In a fruit gripper this flat crank turns a crosshead's stroke into a finger's swing. Taking its pivot as datum, the crosshead's 3 mm pin runs on a straight line 15.5 mm to one side, from 16.3 mm behind the pivot to 4.4 mm ahead of it. The finger hangs on a second pin 43 mm from the pivot, 106° round from the crosshead pin when that is level with the pivot. Pivot and finger pins are 3 mm and must turn with the crank. It works in a gap 3.5 mm thick, beside a parallel link of equal width whose centre line comes as near as 7.5 mm. The crosshead pushes with up to 49 N per crank. Sap and damp get in; 160 a year.

Since the crosshead's pin moves straight and the crank turns, the pin's distance from the pivot changes from 15.5 to 22.5 mm. The short arm therefore has a slot, 3.3 mm wide, that covers this range with a little to spare. About 2 mm of metal surrounds it.

The crank is laser cut from 3 mm 6061-T6, which leaves 0.5 mm in the gap. The long arm is 6.5 mm wide: beside an equal link at 7.5 mm this keeps 1.0 mm free at the tightest point, with 1.75 mm of wall round each pin. The pin holes are reamed to 2.98 mm, so the pins are pressed in and turn with it.

The load is worst with the gripper shut, when the lever stands at 46°. The pin then presses 49/cos 46° = 71 N at 22.5 mm, or 1.6 N m. At the pivot hole that gives about 80 MPa, under a third of yield. Hard anodising protects the slot against wear and sap. The reamed pin holes are plugged meanwhile: a coat of 0.05 mm, half of which grows outward, would narrow them to 2.93 mm, and the pins could then split the thin walls.

CAD program (FreeCAD, mm):

```python
"""Crank link."""

import math
import FreeCAD as App
import Part
from FreeCAD import Vector

PIN_GRIP = 0.02
CRANK_AT = (29.5, 107)
LINK_LENGTH = 43
LINK_W = 6.5
LINK_T = 3
GRIP_ANGLE = 16
SLIDER_PIN_Y, SLIDER_TRAVEL, PIN_D = 14, (-16.3, 4.4), 3  # the crosshead: shut, and 90 mm open
DOWN = Vector(0, 0, -1)


def slot(a, b, width):
    a, b = Vector(a[0], a[1], 0), Vector(b[0], b[1], 0)
    along = (b - a).normalize() * (width / 2)
    side = Vector(-along.y, along.x, 0)
    edges = [
        Part.LineSegment(a - side, b - side).toShape(),
        Part.Arc(b - side, b + along, b + side).toShape(),
        Part.LineSegment(b + side, a + side).toShape(),
        Part.Arc(a + side, a - along, a - side).toShape(),
    ]
    return Part.Face(Part.Wire(edges))


def polar(r, angle):
    return r * math.cos(math.radians(angle)), r * math.sin(math.radians(angle))


LINK_END = polar(LINK_LENGTH, 90 - GRIP_ANGLE)
LINK_BORES = [Part.makeCylinder((PIN_D - PIN_GRIP) / 2, LINK_T + 2, Vector(x, y, LINK_T), DOWN) for x, y in ((0, 0), LINK_END)]
LEVER = CRANK_AT[0] - SLIDER_PIN_Y
LEVER_REACH = math.hypot(LEVER, SLIDER_TRAVEL[0]) + 0.2


def make_finger_link(crank):
    """One side of a finger's parallelogram; the crank has a slotted lever for the crosshead's pin."""
    up = Vector(0, 0, LINK_T)
    link = slot((0, 0), LINK_END, LINK_W).extrude(up)
    if crank:
        lever = slot((-LINK_W / 4, 0), (-LEVER_REACH, 0), LINK_W + 0.9).extrude(up)
        link = link.fuse(lever).removeSplitter()
        link = link.cut(slot((0.2 - LEVER, 0), (-LEVER_REACH, 0), PIN_D + 0.3).extrude(up))
    for bore in LINK_BORES:
        link = link.cut(bore)
    return link.removeSplitter()


result = make_finger_link(crank=True)
Part.show(result)
```
